- Job: a drone's camera gimbal floats on soft mounts, and its top motor hangs through a hole in the hull's lower wall. Close the ring-shaped gap, so that rain can't enter the hull.
- Datum: upper face of the wall, on the motor's axis.
- Wall: 1.2 mm thick, hole 26.5 mm.
- Motor: a fixed disc of 24 mm from 5 to 8 mm above the datum. It has a groove 0.6 mm wide and 0.5 mm deep, starting at 6.2 mm. Below the disc the motor is 23 mm across and turns.
- A plate lies on top of the disc.
- Motion: the disc shifts by about half a millimetre and shakes at 60 to 100 Hz. The boot must add little stiffness to mounts of 2.7 N/mm each.
- Fitted without tools or glue; the motor enters from below afterwards.
- -20 to 45 °C.
- Needed: 20,000 a year.

It has to stay soft in frost, so I choose silicone. Compression moulding suits it, because the finished boot can be stretched off its core despite the undercuts.

A straight sleeve between wall and disc would be stiff along its axis and pass the shake on. So the wall bulges outward into one fold, about 0.6 mm thick at its thinnest, which bends and hardly stretches.

At the foot, a lip above the wall and a barb below it snap into the hole. At the top, a cuff 2 mm high grips the disc. Its bore is 23.5 mm, so it sits stretched by 2%. A small bead inside it drops into the disc's groove and keeps the cuff from creeping off. The boot holds only the fixed disc, and its foot leaves about 1 mm all round the turning part of the motor.

CAD program (OpenSCAD, mm):

```openscad
// Pan boot.

$fn = 96;

ROOF_Z = 92;
LINER_WALL = 1.2;
GROOVE_W = 0.6;
PAN_BASE_Z = 100;
JOINT_D = 24;
JOINT_BASE_T = 3;
JOINT_GROOVES = [1.2];
BOOT_HOLE = 26.5;
BOOT_FOLD = [1.6, 3];

// A soft fold from the top motor's fixed disc to the hull's lower wall, which shuts the hull over the gimbal;
// a bead in its cuff snaps into the disc's groove.
// The datum, the wall's upper face, lies at z = ROOF_Z, 92 mm over the program's origin.
module pan_boot() {
    neck = BOOT_HOLE / 2;
    grip = JOINT_D / 2 - 0.25;
    under = ROOF_Z - LINER_WALL + 0.2;
    fold = ROOF_Z + BOOT_FOLD[1];
    cuff = PAN_BASE_Z - JOINT_BASE_T + 0.6;
    bead = PAN_BASE_Z - JOINT_GROOVES[0] - GROOVE_W;
    bead_depth = 0.4;

    rotate_extrude()
        polygon([
            [neck - 0.7, under - 1],
            [neck - 0.1, under - 1],
            [neck + 0.4, under],
            [neck, under],
            [neck, ROOF_Z],
            [neck + 1, ROOF_Z],
            [neck + 1, ROOF_Z + 0.6],
            [neck - 0.1, ROOF_Z + 0.8],
            [neck + BOOT_FOLD[0], fold],
            [grip + 1.2, cuff],
            [grip + 1.2, PAN_BASE_Z - 0.4],
            [grip, PAN_BASE_Z - 0.4],
            [grip, bead + GROOVE_W],
            [grip - bead_depth, bead + GROOVE_W],
            [grip - bead_depth, bead],
            [grip, bead],
            [grip, cuff],
            [neck + BOOT_FOLD[0] - 0.8, fold],
            [neck - 0.7, ROOF_Z + 1]
        ]);
}

pan_boot();
```
